Job: carry the sprung centre pad of a vacuum lifter for stone. The pad hangs on two pins whose heads lie on springs, and the springs stand on this part.

Datum: the middle of its underside, x along the beam. With the pad up, this face rests on the pad's steel base.

- Pins: at x 0, y ±44, standing up from the base. They are 14.7 in diameter up to 22 above the base, then 17. They slide through this part, and the pad must drop 14 and no further.
- Springs: 28 outside, round the pins.
- Two upright steel saddles, hung from the beam, stand on top at x ±32. Each is 12 thick and 89 long in y.

Proof load is 2.5 kN, half on each spring. An upright slab adds 0.6 kN along y through the pins. Save weight. Expect wet slurry. 300 a year.

Springs press down on this part and the saddles hold it up, so it is a short, wide plate in bending. I laser cut it from S235, which welds readily to the saddles, drill the two pin holes, and paint it after welding.

Thickness follows from the travel. The pins grow to 17 at 22 above the base, and 22 - 8 = 14, so the plate is 8 thick. Its holes are 15: the 14.7 part slides, and the 17 part stops on the rim.

The plate is 88 wide, which leaves 6 mm outside each saddle for a weld. It is 122 long, so that each spring stands on metal with 3 mm to spare.

Between the saddles a window of 36 x 44 takes out about 0.1 kg. Beside it, each spring's 1.25 kN spans 52 mm: 1.25 x 52 / 4 = 16 Nm. On the 24 x 8 left at the hole, that is about 63 N/mm².

CAD program (CadQuery, mm):

```python
"""Hanger."""

import cadquery as cq

SIDES = (-1, 1)
POST = 80
HANGER_L, HANGER_T, HANGER_WINDOW = 122, 8, (36, 44)  # the centre pad hangs from it on two springs
FLOAT_Y = 44
FLOAT_GUIDE = 15


def rounded(width, height, radius, thickness):
    """A plate with rounded corners, standing on the XY plane."""
    return (
        cq.Workplane("XY")
        .rect(width, height)
        .extrude(thickness)
        .edges("|Z")
        .fillet(radius)
    )


FLOAT_PINS = [(0, s * FLOAT_Y) for s in SIDES]


def make_hanger():
    return (
        rounded(POST + 8, HANGER_L, 16, HANGER_T)
        .cut(rounded(*HANGER_WINDOW, HANGER_T, HANGER_T))
        .cut(cq.Workplane("XY").pushPoints(FLOAT_PINS).circle(FLOAT_GUIDE / 2).extrude(HANGER_T))
    )


result = make_hanger()
```
